A soft lithium pack, 74 × 48 × 15 mm and 130 g, rides in a drawer under a computer. Please design the fixed housing that guides the drawer and protects the pack from what is above.

Origin: on the tray, under the pack's middle; the drawer leaves towards -x.
- The drawer's floor is 1.2 mm thick. At its far end a lip 34 mm wide and 6 mm high stands behind the pack and must pass you.
- Its front closes against you at x -39, and is held by an M3 thumb screw at y -29.5, z 12.
- A foam pad on the front pushes the pack towards +x; stop the pack at x 37.
- Solder tails hang down to z 20.
- Hexagonal pillars, 5 mm across flats, stand at x -11.5 and 37.5, y ±29.
- The tray has screw holes for M3 at x -22 and 27, y ±29.5.

Leave 1.5 mm for the pack to swell. Shocks reach 3 g. We need ten a year.

Height is tight, so I add it up first: 1.2 mm of drawer floor, 15 mm of pack, 1.6 mm to swell and a 1.2 mm roof make 19 mm. That is 1 mm under the solder tails.

The guard is a tunnel with 1.5 mm side walls and 0.5 mm of play on each side of the pack. It is 52 mm wide outside, which just passes between the pillars.

At the far end two stops, 6 mm wide, catch the pack's corners at x 37. The drawer's lip passes through the 37 mm between them. Small ramps under the roof, just before the stops, hold the pack's far corners down to 0.4 mm of play, and leave the middle free to swell.

Four bosses take brass inserts for screws from under the tray. A longer block at the mouth holds the thumb screw's insert.

It is printed in PETG, roof down, so the surface facing the pack is smooth and the tunnel needs no support.

The model, in CadQuery:

```python
"""Battery guard. A tunnel that guides the drawer, and keeps the computer's solder tails and heat off the pack"""

import cadquery as cq

SLIDE_FIT = 0.4
LEAD_IN = 0.4
INSERT_D = {2: 3, 2.5: 3.5, 3: 4}  # heat-set inserts
INSERT_L = 4
LUG_W = 9
BATTERY_L = 74
BATTERY_W = 48
BATTERY_H = 15
DRAWER_FLOOR = 1.2
DRAWER_LIP = (2, 34, 6)
DRAWER_PLAY = 0.5
GUARD_WALL, GUARD_ROOF, GUARD_STOP_W, SWELL_ROOM, GUARD_RAMP_L = 1.5, 1.2, 6, 1.6, 6
GUARD_W, GUARD_H = BATTERY_W + 2 * (DRAWER_PLAY + GUARD_WALL), DRAWER_FLOOR + BATTERY_H + SWELL_ROOM + GUARD_ROOF
PAD_GAP = 2
GUARD_MOUTH = -BATTERY_L / 2 - PAD_GAP
GUARD_SCREWS = [(x, y) for x in (-22, 27) for y in (-29.5, 29.5)]
KNOB_Y = GUARD_SCREWS[0][1]
KNOB_Z = 12
KNOB_BLOCK_L = 17

inside, far_end = GUARD_W - 2 * GUARD_WALL, BATTERY_L / 2 + DRAWER_LIP[0]
from_mouth = (False, True, False)
mouth = cq.Workplane("XY", origin=(GUARD_MOUTH, 0, 0))

# Walls, screw bosses, and the thumb screw's block
lugs = cq.Workplane("XY").pushPoints(GUARD_SCREWS).rect(LUG_W, LUG_W).extrude(GUARD_H).edges("|Z").fillet(2)
knob_block = cq.Workplane("XY", origin=(GUARD_MOUTH, KNOB_Y, 0)).box(KNOB_BLOCK_L, LUG_W, GUARD_H, centered=from_mouth)
guard = mouth.box(far_end - GUARD_MOUTH, GUARD_W, GUARD_H, centered=from_mouth).union(lugs).union(knob_block)

# The pack's room; the drawer's lip passes between the stops at the far end
guard = guard.cut(
    mouth.box(BATTERY_L / 2 - GUARD_MOUTH, inside, GUARD_H - GUARD_ROOF, centered=from_mouth)
).cut(
    mouth.box(far_end - GUARD_MOUTH, inside - 2 * GUARD_STOP_W, BATTERY_H, centered=from_mouth)
)
guard = (
    guard.edges("|Z")
    .edges(cq.selectors.BoxSelector(
        (GUARD_MOUTH - 0.1, -inside / 2 - 0.1, 0), (GUARD_MOUTH + 0.1, inside / 2 + 0.1, GUARD_H)
    ))
    .chamfer(LEAD_IN)
)

# Ramps that hold the pack's far corners down, where it doesn't swell
for side in (-1, 1):
    ramp = (
        cq.Workplane("XZ", origin=(BATTERY_L / 2, side * (inside - GUARD_STOP_W) / 2, GUARD_H - GUARD_ROOF))
        .polyline([
            (0, 0),
            (-2 * GUARD_RAMP_L, 0),
            (-GUARD_RAMP_L, SLIDE_FIT - SWELL_ROOM),
            (0, SLIDE_FIT - SWELL_ROOM),
        ])
        .close()
        .extrude(GUARD_STOP_W / 2, both=True)
    )
    guard = guard.union(ramp)

guard = guard.cut(
    cq.Workplane("XY").pushPoints(GUARD_SCREWS).circle(INSERT_D[3] / 2).extrude(2 * INSERT_L)
).cut(
    cq.Workplane("YZ", origin=(GUARD_MOUTH, KNOB_Y, KNOB_Z)).circle(INSERT_D[3] / 2).extrude(2 * INSERT_L)
)

result = guard
```
